Hinge pin for the folding arm of a crop-spraying drone, 1,800 a year. The fixed aluminium fork is 64 mm wide outside with a 48 mm slot. The moving aluminium block in it is 47.6 mm wide. Both are bored 6 mm.

At full thrust the block pulls on the pin with about 865 N across its axis. The arm is folded by hand a few times a day through 75°. Pesticide mist and rinse water reach the joint, and nobody will grease it.

The pin must not wander sideways. On the fork's outer faces there is room for a radius of 8 mm round the pin: an 18 mm friction washer sits above and a plate below. The pin is fitted on the bench from one side, before the arm goes on the aircraft, and should come out again for repair.

Strength is no problem: 865 N over two sections of 27.8 mm² is 16 MPa. Corrosion in a wet aluminium joint decides the material, and stainless 303 also turns freely.

The pin is 5.95 mm in diameter, a 0.05 mm running fit in the 6 mm bores. A head on one end would still need a stop on the other, so both ends are alike: a groove 5 mm in diameter and 0.75 wide for a bought E-clip. The clip is 11 mm across and fits the room at the fork's faces.

The grooves are 64.2 mm apart, which with 0.7 mm clips gives 0.3 mm of end play over the fork. Beyond each groove 2 mm of pin backs up the clip, so the pin is 69.7 mm long. Chamfers of 0.5 mm help it through three bores in a row.

CAD program (CadQuery, mm):

```python
"""Fold pin."""

import cadquery as cq

LEAD_IN = 0.5
YOKE_W = 64
PIN_D = 6
PIN_PLAY = 0.05
PIN_GROOVE_D, PIN_GROOVE_W, PIN_END = 5, 0.75, 2  # for E-clips DIN 6799 5
PIN_GRIP = YOKE_W + 0.2
PIN_L = PIN_GRIP + 2 * (PIN_GROOVE_W + PIN_END)

pin = (
    cq.Workplane("XY")
    .circle((PIN_D - PIN_PLAY) / 2)
    .extrude(PIN_L / 2, both=True)
    .faces("<Z or >Z")
    .edges()
    .chamfer(LEAD_IN)
)
for s in (-1, 1):
    groove = (
        cq.Workplane("XY", origin=(0, 0, s * (PIN_GRIP + PIN_GROOVE_W) / 2))
        .circle(PIN_D)
        .circle(PIN_GROOVE_D / 2)
        .extrude(PIN_GROOVE_W / 2, both=True)
    )
    pin = pin.cut(groove)

result = pin
```
